Four fin servos sit round the propeller shaft in a vehicle's dry tail, and one piece has to hold them all and slide in from the front. Measured forward from a step face across the hull's axis, there is a 103 mm bore ahead and an 88 mm bore behind, free to -43 mm, with four M3 threads on a 95.5 mm circle at 45° to the fins; an 8 mm shaft runs through, and its 14 mm coupling ends at +3 mm. The servos face up, down, port and starboard, each 35 mm along the hull, 15 mm wide and 26 mm high, with its middle at -19 mm and its bottom 8 mm from the axis, held by M2 screws 40 mm apart through grommets that seat 26.5 mm from the axis; one can stall at 1.3 N m, and 30 carriers are needed a year.

With the grommet seats 26.5 mm out on four sides, the body becomes a 53 mm square block. It reaches 42.5 mm behind the step face, just inside the free length, and 5 mm ahead of it. Its corners clear the 88 mm bore.

Each side has a pocket of 35.6 x 15.5 mm, about 0.3 mm larger than the servo all round, so that a servo can float on its grommets and centre itself on its fin. The pockets open into a 24 mm bore, which passes the shaft and the end of its coupling.

Four ears, 5 mm thick, lie on the step face. Their round ends reach 51.4 mm from the axis and centre the block in the 103 mm bore with 0.1 mm to spare.

A stalled servo pushes each of its screws sideways with 1,300/40 = 33 N, which M2 screws 5 mm deep in acetal can take. Acetal also mills quickly and needs no coating. The block is cut from both ends, then indexed for its pockets.

The part in CadQuery (millimetres):

```python
"""Servo carrier."""

from math import hypot
import cadquery as cq

PITCH = {2: 0.4}
CLEAR = {3: 3.4}
RUN_OUT = 1.8  # pitches drilled beyond a thread
CARRIER_STEP = -68
CARRIER_SCREW_CIRCLE = 95.5
FIN_X = -97
FIN_CLOCKS = {"top": 0, "starboard": 90, "bottom": 180, "port": 270}
SERVO_X = 10
SERVO_TAB = 26.5
SERVO_HOLES = 40
CARRIER_LENGTH, CARRIER_EAR, CARRIER_EAR_WIDTH, CARRIER_REACH, CARRIER_BORE, CARRIER_CORNER = 42.5, 5, 12, 51.4, 24, 4
SERVO_POCKET, SERVO_CORNER, SERVO_THREAD = (35.6, 15.5, 19), 2.5, 7


def tapped(d, depth):
    """A blind thread, with the tap drill's run-out and point."""
    core, end = (d - PITCH[d]) / 2, -depth - RUN_OUT * PITCH[d]
    return (
        cq.Workplane("XZ")
        .polyline([(0, 0.01), (d / 2, 0.01), (d / 2, -depth), (core, -depth), (core, end), (0, end - 0.6 * core)])
        .close()
        .revolve(360, (0, 0), (0, 1))
    )


def carrier_plate():
    plate = cq.Workplane("YZ").rect(2 * SERVO_TAB, 2 * SERVO_TAB).extrude(CARRIER_EAR)
    for turn in (45, -45):
        plate = plate.union(
            cq.Workplane("YZ").slot2D(2 * CARRIER_REACH, CARRIER_EAR_WIDTH, turn).extrude(CARRIER_EAR)
        )
    return plate.edges("|X").filter(lambda e: hypot(e.Center().y, e.Center().z) < 40).fillet(5)


def servo_seat():
    """The pocket and screw holes of the top servo."""
    x = FIN_X + SERVO_X - CARRIER_STEP
    length, width, depth = SERVO_POCKET
    pocket = (
        cq.Workplane("XY")
        .box(length, width, depth, centered=(True, True, False))
        .edges("|Z")
        .fillet(SERVO_CORNER)
        .translate((x, 0, SERVO_TAB - depth))
    )
    screw = tapped(2, SERVO_THREAD)
    return [pocket, *(screw.translate((x + way * SERVO_HOLES / 2, 0, SERVO_TAB)) for way in (1, -1))]


block = (
    cq.Workplane("YZ")
    .rect(2 * SERVO_TAB, 2 * SERVO_TAB)
    .extrude(-CARRIER_LENGTH)
    .edges("|X")
    .fillet(CARRIER_CORNER)
)
bore = (
    cq.Workplane("YZ")
    .workplane(offset=-CARRIER_LENGTH)
    .circle(CARRIER_BORE / 2)
    .extrude(CARRIER_LENGTH + CARRIER_EAR)
)
carrier_screws = (
    cq.Workplane("YZ")
    .polarArray(CARRIER_SCREW_CIRCLE / 2, 45, 360, 4)
    .circle(CLEAR[3] / 2)
    .extrude(CARRIER_EAR)
)

carrier = carrier_plate().union(block).cut(bore).cut(carrier_screws)
for clock in FIN_CLOCKS.values():
    for tool in servo_seat():
        carrier = carrier.cut(tool.rotate((0, 0, 0), (1, 0, 0), clock))

result = carrier
```
